A wheel motor on 48 V needs three equal phases, set 30° apart, or 9,000 windings a year, to give 17 N m at 6 A rms and reach 180 rpm unloaded. The core has 36 teeth, every 10°, and forty poles turn round it with a field whose fundamental peaks at about 1.17 T at 70 mm radius; each coated tooth is 5.5 mm wide and 45.5 mm long, free for wire from 51 to 67.8 mm radius, with slot mouths of 3.2 mm. From the phase's first tooth and the core's middle plane, the supply is soldered on at 35 mm radius, 5° and +14 mm, and the star point at 35 mm, 293° and +5 mm, both inside a carrier rim that rises to +23.5 mm; the space is sealed and warm.

Speed limits the turns. Sixteen on each of twelve teeth give 2 x 192 x 0.945 x 1.17 T x 70 mm x 45 mm = 1.34 V s/rad, or 0.243 V/rpm between lines, so 48 V reaches 197 rpm. Eighteen would stop at 176.

The wire is enamelled copper of 1.3 mm, which carries 6 A at 4.5 A/mm² and passes the slot mouth. Twelve turns run outward along the tooth, and four come back over them.

The teeth are taken in four groups of three. One tooth pitch is 200 electrical degrees, so the middle tooth is wound the other way and its voltage adds to its neighbours'. The whole phase is one length of wire, bent round tooth after tooth, with no joint except at its ends. Crossings run at two heights, 27.6 and 29 mm, so that one clears the other. Both leads pass over the carrier's rim and drop inside it to their solder joints.

CAD program (CadQuery, mm):

```python
"""Phase winding."""

from math import cos, radians, sin, tan
import cadquery as cq

TEETH = 36
LAMINATIONS = 90
LAMINATION_T = 0.5
STACK_Z = LAMINATIONS * LAMINATION_T / 2
TOOTH_ANGLE = 360 / TEETH
TOOTH_W = 5
ROOT_R = 50.8
COAT_T = 0.25
WIRE_D, WIRE_PITCH, LAYER_TURNS, WIRE_BEND_R = 1.3, 1.4, (12, 4), 2
GROUP_TEETH = 3
PHASES = 3
PHASE_ANGLE = GROUP_TEETH * TOOTH_ANGLE
FIRST_TURN_R = ROOT_R + 0.9
CROSS_LOW_Z, CROSS_HIGH_Z, LEAD_OUT_Z = 27.6, 29, 25.6
JUMPER = ((43.5, 30, CROSS_HIGH_Z), (45, 44, CROSS_LOW_Z), (47.5, 67, CROSS_LOW_Z))  # (radius, angle, height)
LEAD_R, TAIL_R, TAIL_SWEEP, PHASE_TAIL_Z, STAR_TAIL_Z = 38, 35, 9, 14, 5
START_ANGLE, FINISH_ANGLE = -4, 284


def polar(r, angle, z=0):
    return cq.Vector(r * cos(radians(angle)), r * sin(radians(angle)), z)


def bends_through(corners):
    """The wire's bends, each as (start, middle, end), at the inner corners of a polyline."""
    bends = []
    for before, corner, after in zip(corners, corners[1:], corners[2:]):
        back, on = (before - corner).normalized(), (after - corner).normalized()
        half = back.getAngle(on) / 2
        reach, inset = WIRE_BEND_R / tan(half), WIRE_BEND_R / sin(half) - WIRE_BEND_R
        bends.append((corner + back * reach, corner + (back + on).normalized() * inset, corner + on * reach))
    return bends


def tooth_coil(angle, hand):
    """The end turns of one tooth: the first layer runs outward, the second comes back over it."""
    sides = []
    for layer, turns in enumerate(LAYER_TURNS):
        across = TOOTH_W / 2 + COAT_T + WIRE_D / 2 + layer * WIRE_PITCH
        for turn in range(turns):
            r = FIRST_TURN_R + WIRE_PITCH * (LAYER_TURNS[0] - 1 - turn if layer else turn)
            sides += [(polar(r, angle) + polar(side * hand * across, angle + 90), layer) for side in (-1, 1)]
    bends = []
    for k, ((a, leaves), (b, enters)) in enumerate(zip(sides, sides[1:])):
        up = cq.Vector(0, 0, 1 if k % 2 else -1)
        end = up * (STACK_Z + COAT_T + (leaves + enters) / 2 * WIRE_PITCH * (k % 2))
        bends.append((a + end, (a + b) * 0.5 + end + up * ((b - a).Length / 2), b + end))
    return bends


def lead(angle, height, tail_z):
    """A lead's corners, from over the carrier's rim down to its tinned end."""
    return [polar(LEAD_R, angle, height), polar(LEAD_R, angle, tail_z), polar(TAIL_R, angle + TAIL_SWEEP, tail_z)]


PHASE_LEAD, STAR_LEAD = lead(START_ANGLE, LEAD_OUT_Z, PHASE_TAIL_Z), lead(FINISH_ANGLE, CROSS_HIGH_Z, STAR_TAIL_Z)


def winding_bends():
    """One phase in one length of wire: four groups of three teeth, the middle tooth wound the other way."""
    def over(point, z):
        return cq.Vector(point.x, point.y, z)

    bends = []
    for group in range(TEETH // (PHASES * GROUP_TEETH)):
        first = group * PHASES * PHASE_ANGLE
        for tooth in range(GROUP_TEETH):
            coil = tooth_coil(first + tooth * TOOTH_ANGLE, -1 if tooth % 2 else 1)
            entry = coil[0][0]
            if not bends:
                way = [*reversed(PHASE_LEAD), over(entry, LEAD_OUT_Z)]
            elif tooth:  # both crossings rise from one slot, so the first passes over the second
                height = (CROSS_HIGH_Z, CROSS_LOW_Z)[tooth - 1]
                way = [bends[-1][2], over(bends[-1][2], height), over(entry, height)]
            else:
                jumper = [polar(r, first - PHASES * PHASE_ANGLE + a, z) for r, a, z in JUMPER]
                way = [bends[-1][2], over(bends[-1][2], CROSS_HIGH_Z), *jumper, over(entry, CROSS_LOW_Z)]
            bends += bends_through([*way, entry]) + coil
    return bends + bends_through([bends[-1][2], over(bends[-1][2], CROSS_HIGH_Z), *STAR_LEAD])


edges, at = [], PHASE_LEAD[-1]
for bend in winding_bends():
    edges += [cq.Edge.makeLine(at, bend[0]), cq.Edge.makeThreePointArc(*bend)]
    at = bend[2]
path = cq.Wire.assembleEdges(edges + [cq.Edge.makeLine(at, STAR_LEAD[-1])])

result = (
    cq.Workplane(cq.Plane(origin=PHASE_LEAD[-1], normal=edges[0].tangentAt(0)))
    .circle(WIRE_D / 2)
    .sweep(path, transition="transformed", clean=False)
)
```
